A vacuum interrupter with a brittle alumina body is to be cast into an epoxy pole for 12 kV. Epoxy shrinks more than alumina as it cools, so something soft has to lie between them.

- Alumina body: 88 mm diameter, 140.5 mm long.
- Steel end caps: 83 mm diameter, 13 mm high at each end, with rounded corners. They are live.
- Upper end: a copper stem with a 44 mm collar passes through.
- Lower end: the casting mould's core seals on the cap, inside a circle of 44 mm, which must stay bare.
- Room: the pole is 120 mm across, with at least 12 mm of epoxy all round.
- The epoxy is cast at roughly 140 °C.
- No air may remain beside the live caps. Tests are 42 kV for a minute and 75 kV impulse.
- Three interrupters go into each breaker, 6,000 a year.

The layer must give way as the epoxy shrinks, and leave no air that could spark. I mould silicone directly round the finished interrupter, because a sleeve pulled on would trap air at the step between alumina and caps.

It is 3 mm thick on the alumina, so it measures 94 mm across and leaves 13 mm of epoxy. Cooling by 120 K, epoxy shrinks by about 23 millionths per kelvin more than alumina: 88 x 120 x 0.000023 = 0.24 mm on the diameter. That is 0.12 mm a side, or 4 % of the layer.

But the silicone shrinks too, by about 300 millionths per kelvin in each direction. Held between alumina and epoxy, it can only get thinner: by 3 x 120 x 3 x 0.0003 = 0.32 mm on the alumina, and by 0.59 mm where it is 5.5 mm thick round the caps. Its room closes by only 0.12 mm, so loose silicone would come away and leave a gap of up to 0.2 mm, and of nearly 0.5 mm beside the live caps. The shape alone therefore doesn't keep air out. The interrupter must be primed before the silicone is moulded on, and the silicone before the epoxy is cast, so that it sticks to both. The bond then holds the silicone in tension, and whether it stays whole is still open: poles must be measured for partial discharge once they are cold, before the series starts.

Round the smaller caps the silicone fills the step and is 5.5 mm thick. Over their ends it is 3 mm again, which makes 172.5 mm in all. The outer corners have a radius of 8 mm, so that the epoxy has no sharp inner corner from which to crack.

Both ends are open by 44 mm, for the stem's collar above and the mould's core below.

CAD program (build123d, mm):

```python
"""Cushion."""

import math
from build123d import *

BOTTLE_D = 88
ENVELOPE_L = 70
SHIELD_RING_T = 0.5
CAP_H = 13
CAP_T = 1
CUSHION_T = 3
BOTTLE_H = 2 * ENVELOPE_L + SHIELD_RING_T
NECK_D = 36
SEAT_R = 22
END_CAP = (83, CAP_H, NECK_D)


def outline(points):
    """A face through corners (u, v) or (u, v, radius)."""
    corners = []
    for before, here, after in zip(points[-1:] + points[:-1], points, points[1:] + points[:1]):
        p = Vector(here[:2])
        if len(here) < 3:
            corners.append((p, None, p))
            continue
        a, b = (Vector(before[:2]) - p).normalized(), (Vector(after[:2]) - p).normalized()
        half = math.acos(a.dot(b)) / 2
        run = here[2] / math.tan(half)
        corners.append((p + a * run, p + (a + b).normalized() * here[2] * (1 / math.sin(half) - 1), p + b * run))
    edges = []
    for (start, middle, end), following in zip(corners, corners[1:] + corners[:1]):
        if middle is not None:
            edges.append(Edge.make_three_point_arc(start, middle, end))
        if (following[0] - end).length > 1e-6:
            edges.append(Edge.make_line(end, following[0]))
    return Face(Wire(edges))


def turned(points, mode=Mode.ADD, on=Plane.XY):
    """Revolves corners (radius, height) about the normal of a plane."""
    revolve(on * (Plane.XZ * outline(points)), Axis(on.origin, on.z_dir), mode=mode)


CUSHION_SHAPE = [(SEAT_R, -CAP_H - CUSHION_T), (BOTTLE_D / 2 + CUSHION_T, -CAP_H - CUSHION_T, 8), (BOTTLE_D / 2 + CUSHION_T, BOTTLE_H + CAP_H + CUSHION_T, 8), (SEAT_R, BOTTLE_H + CAP_H + CUSHION_T)]

r, cap, top = BOTTLE_D / 2, END_CAP[0] / 2, BOTTLE_H + CAP_H
with BuildPart() as part:
    turned([*CUSHION_SHAPE, (SEAT_R, top), (cap, top, 4 * CAP_T), (cap, BOTTLE_H), (r, BOTTLE_H), (r, 0), (cap, 0), (cap, -CAP_H, 4 * CAP_T), (SEAT_R, -CAP_H)])

result = part.part
```
